Two folding blades of a spraying drone's propeller are tied to the motor by this part. Taking the shaft's axis and the motor's top face as datum, a shaft head 16 mm across stands 3 mm high in the middle, and four M4x35 screws at ±12 by ±13 mm go down into the motor. The blades pivot at ±35 mm on 8 mm shoulder screws with M6 ends and 16 mm shoulders; each blade's stack with its washers is 11.6 mm high, and above it a 2.28 mm plate holds the screws' upper ends and is clamped by the M4 screws. At 4,200 rpm each blade pulls outward with 2.9 kN, in rain and spray, and the yearly need is 1,200.

The two pulls oppose each other through the middle of the hub, so it is a straight bar with ears 24 mm wide and a 36 mm square boss. I mill it from 7075-T6, with pilot bore and blade threads in one set-up so that the propeller runs true.

The base is 13 mm high. That leaves room for the M6 threads and lets the shoulders sink 2.1 mm into it, so the threads carry no shear. If the hub takes half the pull, the shoulder presses its hole with 1,450 N / (8 x 2.1 mm) = 86 MPa.

A 26 mm hollow lightens the boss down to a 3 mm floor, which fits round the shaft head. The section left there is 160 mm², or a mean of 18 MPa with the whole pull. Four posts, 9 mm across and 11.6 high, carry the plate without pinching the blades, and stop a blade that swings too far.

The part in CadQuery (millimetres):

```python
"""Propeller hub. z runs up the shaft's axis; the motor's top face, on which the hub stands, is at z = 53."""

import cadquery as cq

PLATE = 2.28
BELL_TOP = 53
SHAFT_HEAD = 16
BLADE_PIVOT = 35
BLADE_EYE = 16
BLADE_T = 10
BLADE_BOLT = 8
BLADE_SHOULDER = 16
WASHER_T = 0.5
HUB_BASE, HUB_BOSS, HUB_CORNER, HUB_EAR, HUB_POST, HUB_HOLLOW, HUB_PILOT, HUB_PLATE = 13, (36, 36), 6, 24, 9, 26, 3, PLATE
FRICTION_WASHER = (8.2, 14, 0.15, 0.6)  # 1.1 free; under a steel shim it gives each blade its friction
HUB_SCREWS = [(x, y) for x in (-12, 12) for y in (-13, 13)]
HUB_SEAT = BELL_TOP + HUB_BASE
BLADE_Z = HUB_SEAT + FRICTION_WASHER[3] + WASHER_T + BLADE_T / 2
HUB_TOP = BLADE_Z + BLADE_T / 2 + WASHER_T
SHOULDER_Z = HUB_TOP + HUB_PLATE - BLADE_SHOULDER  # sunk in the hub, so that the thread carries no shear
CLEAR = {3: 3.4, 4: 4.5, 5: 5.5, 6: 6.6}  # clearance holes


def level(z):
    return cq.Workplane("XY", origin=(0, 0, z))


BLADE_PIVOTS = [(s * BLADE_PIVOT, 0) for s in (1, -1)]

ears = level(BELL_TOP).slot2D(2 * BLADE_PIVOT + HUB_EAR, HUB_EAR).extrude(HUB_BASE)
boss = level(BELL_TOP).rect(*HUB_BOSS).extrude(HUB_BASE).edges("|Z").fillet(HUB_CORNER)
# posts that carry the plate and stop the blades
posts = level(HUB_SEAT).pushPoints(HUB_SCREWS).circle(HUB_POST / 2).extrude(HUB_TOP - HUB_SEAT)

hub = (
    ears.union(boss)
    .edges("|Z")
    .filter(lambda e: abs(abs(e.Center().x) - HUB_BOSS[0] / 2) < 1 and abs(e.Center().y) < BLADE_EYE)
    .fillet(3.5)
    .union(posts)
    .copyWorkplane(level(HUB_SEAT))
    .pushPoints([(0, 0)])
    .cboreHole(SHAFT_HEAD, HUB_HOLLOW, HUB_BASE - HUB_PILOT)
    .pushPoints(BLADE_PIVOTS)
    .cboreHole(6, BLADE_BOLT, HUB_SEAT - SHOULDER_Z)
    .copyWorkplane(level(HUB_TOP))
    .pushPoints(HUB_SCREWS)
    .hole(CLEAR[4])
)

result = hub
```
